Inside a spraying drone's outrunner motor, this part holds the stator still and carries the shaft's two bearings, 12 x 28 x 8. Heights count from the 2.5 mm plate it stands on, which has a 32 mm centre hole and passes four M4x10 screws from below on a 46 mm circle: the bearings lie at 0 to 8 and 20 to 28, the stator's 35 mm bore reaches from 8 to 24, and the spinning bell begins at 29. The shaft pulls up with as much as 180 N and the stator twists with 7.6 N m, at up to 4,200 rpm, warm and in damp air; 1,200 are needed a year.

Stator and shaft must share one axis, or the narrow air gap closes on one side. So I turn the part from 6061-T6 bar and cut both bearing seats and the stator's seat in one chucking.

The seats are 0.02 mm under the bearings' size. At 80 °C the aluminium outgrows the steel by 28 mm x 0.0000115 x 60 = 0.019 mm, which uses up that grip, so the outer rings are set in retaining compound too. A web with a 25 mm bore between them takes the thrust from the lower outer ring. The stator is pressed on with 0.04 mm and retaining compound, against 7.6 N m / 17.5 mm = 434 N at its bore. It grips only below the upper bearing; beyond that the neck is 0.2 mm smaller, so the press fit doesn't squeeze the bearing.

The flange is 8 mm thick, so the M4x10 screws end 0.5 mm short of the stator. It is milled to 41 mm square, and a 2 mm spigot centres it in the plate.

CAD program (OpenSCAD, mm):

```openscad
// Motor base. The top of the plate it stands on, height 0 in the brief, lies at z = 16.

$fn = 192;

mount_top = 16;
bearing_d = 28;
bearing_w = 8;
bearing_gap = 12;
bearing_grip = 0.02;
base_d = 54;
base_flats = 41;
base_flange = 8;
base_pilot = 32;
base_circle = 46;
stator_bore = 35;
base_foot = mount_top - 2;
base_top = mount_top + 2 * bearing_w + bearing_gap;
stator_grip = 0.04;
stator_relief = 0.2;  // the stator grips below the upper bearing only
screw_d = 4;
eps = 0.01;

// Outside and bore, from the stator's end to the pilot and back up.
module base_section() {
    seat_r = (bearing_d - bearing_grip) / 2;
    web_r = bearing_d / 2 - 1.5;
    hub_r = (stator_bore + stator_grip) / 2;
    flange = mount_top + base_flange;
    pilot_r = (base_pilot - 0.06) / 2;
    neck_r = (stator_bore - stator_relief) / 2;
    neck = base_top - bearing_w;

    polygon([
        // outside
        [neck_r - 0.5, base_top],
        [neck_r, base_top - 0.5],
        [neck_r, neck],
        [hub_r, neck - 0.5],
        [hub_r, flange],
        [base_d / 2, flange],
        [base_d / 2, mount_top],
        [pilot_r, mount_top],
        [pilot_r, base_foot + 0.4],
        [pilot_r - 0.4, base_foot],
        // bore
        [seat_r + 0.4, base_foot],
        [seat_r, base_foot + 0.4],
        [seat_r, mount_top + bearing_w],
        [web_r, mount_top + bearing_w],
        [web_r, base_top - bearing_w],
        [seat_r, base_top - bearing_w],
        [seat_r, base_top - 0.4],
        [seat_r + 0.4, base_top]
    ]);
}

module base_screws() {
    for (a = [45 : 90 : 315])
        rotate([0, 0, a])
            translate([base_circle / 2, 0, mount_top - eps])
                cylinder(d = screw_d, h = base_flange + 2 * eps);
}

difference() {
    intersection() {
        rotate_extrude() base_section();
        translate([-base_flats / 2, -base_flats / 2, 0])
            cube([base_flats, base_flats, base_top + 1]);
    }
    base_screws();
}
```
